The impeller of our suction fan is moulded with open blades, and I'd like you to close its front. The impeller is glass-filled PBT, 68 mm across, with nine curved blades between radii of about 14 and 34 mm. Their edges all lie in one plane, which is zero here; the inlet side is negative. Along each edge stands a ridge 0.6 mm wide and 0.3 mm high, which can melt in an ultrasonic weld.

Three of the blades carry a taper peg at radius 24.05, spaced 120 degrees. Each is 1.15 mm thick at its root, 1.2 mm long, and tapers by 3 degrees a side. The fixed inlet has a plate at -2.4, and a lip of 29.6 mm outside diameter that reaches to -0.5. Neither may ever be touched. Speed is 20,000 rpm, and the finished rotor gets balanced, so the part has to sit centred without play. We build 50,000 fans a year.

Joining to the blades decides the material. The same glass-filled PBT as the impeller can be welded to it ultrasonically, which holds all nine blades without adding weight.

The piece is a flat ring, 68 mm outside and 1.5 mm thick, so 0.9 mm is left to the fixed plate. Its eye is 30.8 mm and runs round the inlet's lip with 0.6 mm to spare. On the blade side the eye's edge is bevelled by 0.4 mm.

Three holes repeat the pegs' taper, from 1.15 mm down to about 1 mm. As the ring is pressed down, the tapers close up and centre it without play, which a straight hole couldn't do.

Spinning is no danger to so thin a ring. The rim moves at 71 m/s, and ρu² = 1,530 x 71² gives under 8 MPa, a small part of what the material bears. Injection moulding with the gate at the rim leaves both faces clean.

The part in CadQuery (millimetres):

```python
"""Impeller shroud."""

import cadquery as cq

EYE_D = 27
IMPELLER_D = 68
SHROUD_Z = 20.2
BLADE_Z0 = 21.7
SHROUD_PEG_D = 1.15


def make_impeller_shroud():
    """Welded to all nine blades and centred by three pegs; its eye runs round the fixed inlet's lip.
    The plane of the blades' edges, zero in the brief, is Z = 21.7 here; the inlet side lies below it."""
    return (
        cq.Workplane("XZ")
        .polyline([
            (EYE_D / 2 + 1.9, SHROUD_Z),
            (IMPELLER_D / 2, SHROUD_Z),
            (IMPELLER_D / 2, BLADE_Z0),
            (EYE_D / 2 + 2.3, BLADE_Z0),
            (EYE_D / 2 + 1.9, BLADE_Z0 - 0.4),
        ])
        .close()
        .revolve(360, (0, 0), (0, 1))
        .copyWorkplane(cq.Workplane("XY", origin=(0, 0, BLADE_Z0)))
        .polarArray((EYE_D / 2 + IMPELLER_D / 2 + 0.6) / 2, -0.6 * 55, 360, 3)
        .circle(SHROUD_PEG_D / 2)
        .cutBlind(SHROUD_Z - BLADE_Z0, taper=3)
    )


result = make_impeller_shroud()
```
